Tension springs pull the two plates of a positioning platform together. Each spring end needs a point to hook on.

- Plate: aluminium, with an M4 thread 7 mm deep, square to its face. Take that face as z = 0.
- The spring's end is a full loop of 1.1 mm wire, and its pull must act at z = 6 mm.
- Pull: up to 22 N, about 25° off the thread's axis at mid travel and up to 50° as the platform moves.
- The hook point must be settable to any angle about the thread's axis, and then stay there.
- It must not mark or wear through the wire.
- Clean, dry indoor air.
- 720 a year.

I make it a threaded pin with a cross hole for an eye. A thread alone would stop the eye at a random angle, so a thin M4 nut locks the pin against the plate once the eye points the right way. The thread therefore runs from 5.5 mm inside the plate to 3 mm above it, which leaves 1 mm beyond a 2 mm nut.

The 1.7 mm eye gives the 1.1 mm wire room to swing. The neck is 3.4 mm across. That is wider than the nut's core, so the nut goes on from the threaded end.

The sideways part of the pull is at most 22 × sin 50° = 17 N. At 6 mm it bends the thread's core with 101 Nmm, or about 33 MPa. Brass C360 carries that easily. It is softer than spring wire, so the eye wears before the spring does, and it turns and drills quickly. The eye is drilled in a jig after turning.

The model, in build123d:

```python
"""Spring anchor."""

from build123d import *

EDGE = 0.3
ANCHOR_THREAD, ANCHOR_IN, ANCHOR_EYE_Z, ANCHOR_TOP, ANCHOR_NECK_D, ANCHOR_EYE_D = 4, 5.5, 6, 8, 3.4, 1.7
ANCHOR_NUT_T = 2


def outline(points, plane=Plane.XY):
    """A closed sketch through points; a third number is the radius of an arc to that point, positive clockwise."""
    with BuildSketch(plane) as sketch:
        with BuildLine():
            for a, b in zip(points, points[1:] + points[:1]):
                RadiusArc(a[:2], b[:2], b[2]) if len(b) > 2 else Line(a[:2], b[:2])
        make_face()
    return sketch.sketch


def section(*runs):
    """The half section of a turned piece: (r, z) points up the outside, then those up the inside."""
    outside, inside = runs[0], runs[1] if len(runs) > 1 else [(0, runs[0][0][1]), (0, runs[0][-1][1])]
    back = [(*a[:2], *(-r for r in b[2:])) for a, b in zip(inside, inside[1:] + [inside[-1][:2]])][::-1]
    return outline(outside + back, Plane.XZ)


def ring(d, z0, z1, edge=EDGE):
    """A diameter from z0 to z1 with both ends chamfered; a negative edge for a bore."""
    return [(d / 2 - edge, z0), (d / 2, z0 + abs(edge)), (d / 2, z1 - abs(edge)), (d / 2 - edge, z1)]


ANCHOR_OUTSIDE = [*ring(ANCHOR_THREAD, -ANCHOR_IN, 0, 0.5)[:2], (ANCHOR_THREAD / 2, ANCHOR_NUT_T + 1), (ANCHOR_NECK_D / 2, ANCHOR_NUT_T + 1.3), *ring(ANCHOR_NECK_D, 0, ANCHOR_TOP, 0.7)[2:]]

with BuildPart() as anchor:
    revolve(section(ANCHOR_OUTSIDE), Axis.Z)
    with Locations(Plane((0, 0, ANCHOR_EYE_Z), z_dir=(1, 0, 0))):
        Hole(ANCHOR_EYE_D / 2)

result = anchor.part
```
